A foam cutter's hot wire is stretched between the tips of a bow that reaches over the foam. Datum: the rear leg's tip; z up.

The front tip lies 240 mm ahead at the same height. The wire pulls the tips together with 5.1 N, and they may close by 2 mm at most. Foam up to 190 mm thick stands between the legs and reaches 600 mm above the tips. A crossbar joins the legs at z 637.

The rear leg stands upright in a slide that is bored to suit. Two M4 bolts pass through the leg from front to back at z 131 and 157. Insulating caps, 28 mm square, go on both tips.

A heater core, 2 mm thick, must enter the rear leg from behind at z 322, through a rubber grommet for a 6 mm hole, and come out at the front tip. The slide's motor lifts the bow, so keep it near 1 kg. 100 a year.

The heater core needs a hollow way from the rear leg to the front tip, and weight counts, so the bow is one bent steel tube, 19 mm with a 1.5 mm wall. It weighs about 1.1 kg.

Below the crossbar each leg is a cantilever of 637 mm. With I = 3180 mm⁴, 5.1 N bends it 0.7 mm (FL³/3EI), so the tips close by about 1.4 mm.

The top lies at z 755. Both bends have a 70 mm radius, so one die makes them, and the core slides round easily. The front leg splays by 2°. The tips are then 240 mm apart and leave 212 mm between the caps, while the legs leave 199 mm at the crossbar. Parallel legs at that spacing would leave only 190 between the caps.

The bolt holes are 4.1 mm, close enough to set the wire's height and squareness. The 6 mm grommet hole goes through the rear wall only. The bow is coated after its crossbar is welded in, with the bolt holes plugged: a coat 0.06 mm thick would narrow them to 3.98 mm, and the M4 bolts could jam.

CAD program (FreeCAD, mm):

```python
"""Bow."""

import math
import FreeCAD as App
import Part
from FreeCAD import Vector

BLOCK_P = 26
BOW_U = -311
Y_RAIL_Z = 594
BOW_D = 19
BOW_H = 755
BOW_R = 70
BOW_SPAN = 240
BOW_SPLAY = 2
BOW_Z = 139
BOW_WALL, BOW_HOLE_Z, BOW_HOLE_D = 1.5, 322, 6
COLLARS = [(s * BLOCK_P / 2, 0) for s in (-1, 1)]
LEG_BOLT_HOLE = 4.1
SPLAY = math.radians(BOW_SPLAY)
BOW_HOLE = Vector(0, BOW_D / 2, BOW_HOLE_Z)
CROWN_SPAN = BOW_SPAN - BOW_H * math.tan(SPLAY)
LEG_BOLT_Z = [Y_RAIL_Z + BOW_U + u - BOW_Z for u, _ in COLLARS]


def bend(y, start, end):
    """Arc of the path about (y, BOW_H - BOW_R) in the YZ plane, angles in radians."""
    points = [
        Vector(0, y + BOW_R * math.cos(a), BOW_H - BOW_R + BOW_R * math.sin(a))
        for a in (start, (start + end) / 2, end)
    ]
    return Part.Arc(*points).toShape(), points[0], points[2]


def tube(radius):
    """Solid rod of the given radius along the path."""
    profile = Part.Wire(Part.makeCircle(radius))
    return path.makePipeShell([profile], True, False)


bend_1, a1, b1 = bend(-BOW_R, 0, math.pi / 2)
bend_2, a2, b2 = bend(
    -CROWN_SPAN + BOW_R * math.tan((math.pi / 2 - SPLAY) / 2), math.pi / 2, math.pi - SPLAY
)
path = Part.Wire([
    Part.makeLine(Vector(0, 0, 0), a1),
    bend_1,
    Part.makeLine(b1, a2),
    bend_2,
    Part.makeLine(b2, Vector(0, -BOW_SPAN, 0)),
])

bow = tube(BOW_D / 2).cut(tube(BOW_D / 2 - BOW_WALL))
bow = bow.cut(Part.makeCylinder(
    BOW_HOLE_D / 2, 6 * BOW_WALL, BOW_HOLE - Vector(0, 3 * BOW_WALL, 0), Vector(0, 1, 0)
))
for z in LEG_BOLT_Z:
    bow = bow.cut(Part.makeCylinder(
        LEG_BOLT_HOLE / 2, 2 * BOW_D, Vector(0, -BOW_D, z), Vector(0, 1, 0)
    ))

result = bow
Part.show(result)
```
